- Turns a gate's link from a geared motor's output shaft.
- Datum: shaft axis, and the front face of the output bearing's inner ring, z = 0.
- Shaft: 19.98 mm, ends at z = 14.2. Key 6 mm wide, z = 0.2 to 14.2, top 12.5 mm off the axis; it must not creep out.
- The crank must press on the inner ring (20 to 27 mm across) and on nothing else. A fixed collar, 47 mm across, reaches z = 1.
- An end washer, 25 x 3.5 mm, with a countersunk M5 screw clamps the crank; nothing may stand out toward the link.
- Link pin: M8 thread, 30 mm off the axis.
- Load at the pin: 1,200 N for a moment, either way, at z = 18.
- Room: 50 mm radius, up to z = 20.
- Dry cabinet; 2,000 a year.

The key decides the material. 1,200 N at 30 mm is 36 N m, which puts 3,600 N on a flank of 11 x 2.5 mm: 131 MPa, reversing with each slam. 7075-T6 yields at nearly four times that, 6061 at only about twice.

The arm is milled from flat bar and is 16 mm thick: a 36 mm hub and a 24 mm nose round the M8 thread, which gets two diameters of depth. Radii of 3.5 mm ease the step between them. The tip swings at 42 mm.

At the back a 24 mm boss, 2 mm high, touches only the inner ring and holds the arm 1 mm clear of the collar. At the front a 27 mm recess, 3.5 mm deep, sinks the end washer flush. Its floor lies 0.3 mm beyond the shaft's end, so the screw clamps the crank.

The keyway is broached through. An M4 set screw through the hub's side bears on the key's top.

The model, in OpenSCAD:

```openscad
/* Crank. Here z = 0 is the arm's back face, 2 mm in front of the brief's datum; the boss reaches back to that at z = -2. */

$fn = 96;
eps = 0.01;

lead_in = 0.5;
output_bearing_bore = 20;  // 6004-2RS, 5 kN static
key_w = 6;
keyway_top = 12.8;
crank_d = 36;
crank_t = 16;
crank_shoulder = 19;
crank_throw = 30;
crank_nose_d = 24;
crank_root_r = 3.5;
crank_corner_r = 1;
crank_boss_d = 24;
crank_boss_l = 2;
end_washer_t = 3.5;
end_recess_d = 27;

module crank_outline() {
    offset(r = -crank_root_r) offset(delta = crank_root_r) {
        hull() {
            circle(d = crank_d);
            for (side = [1, -1])
                translate([crank_shoulder - crank_corner_r, side * (crank_d / 2 - crank_corner_r)])
                    circle(crank_corner_r);
        }
        hull() {
            circle(d = crank_nose_d);
            translate([crank_throw, 0]) circle(d = crank_nose_d);
        }
    }
}

r = output_bearing_bore / 2;

difference() {
    union() {
        linear_extrude(crank_t) crank_outline();
        translate([0, 0, -crank_boss_l])
            cylinder(d = crank_boss_d, h = crank_boss_l + crank_t / 2);
    }

    // Keyway
    translate([-key_w / 2, -keyway_top, -crank_boss_l - eps])
        cube([key_w, keyway_top, crank_boss_l + crank_t + 2 * eps]);

    // Bore, with the end washer's recess and a lead-in at the boss
    translate([0, 0, -crank_boss_l - eps])
        cylinder(r = r, h = crank_boss_l + crank_t + 2 * eps);
    translate([0, 0, crank_t - end_washer_t])
        cylinder(d = end_recess_d, h = end_washer_t + eps);
    translate([0, 0, -crank_boss_l - eps])
        cylinder(r1 = r + lead_in + eps, r2 = r - eps, h = lead_in + 2 * eps);

    // M8 for the link's pin
    translate([crank_throw, 0, -eps])
        cylinder(d = 8, h = crank_t + 2 * eps);

    // M4 for the set screw
    translate([0, -keyway_top + 1, crank_t / 2])
        rotate([90, 0, 0])
            cylinder(d = 4, h = crank_d / 2 - keyway_top + 1 + eps);
}
```
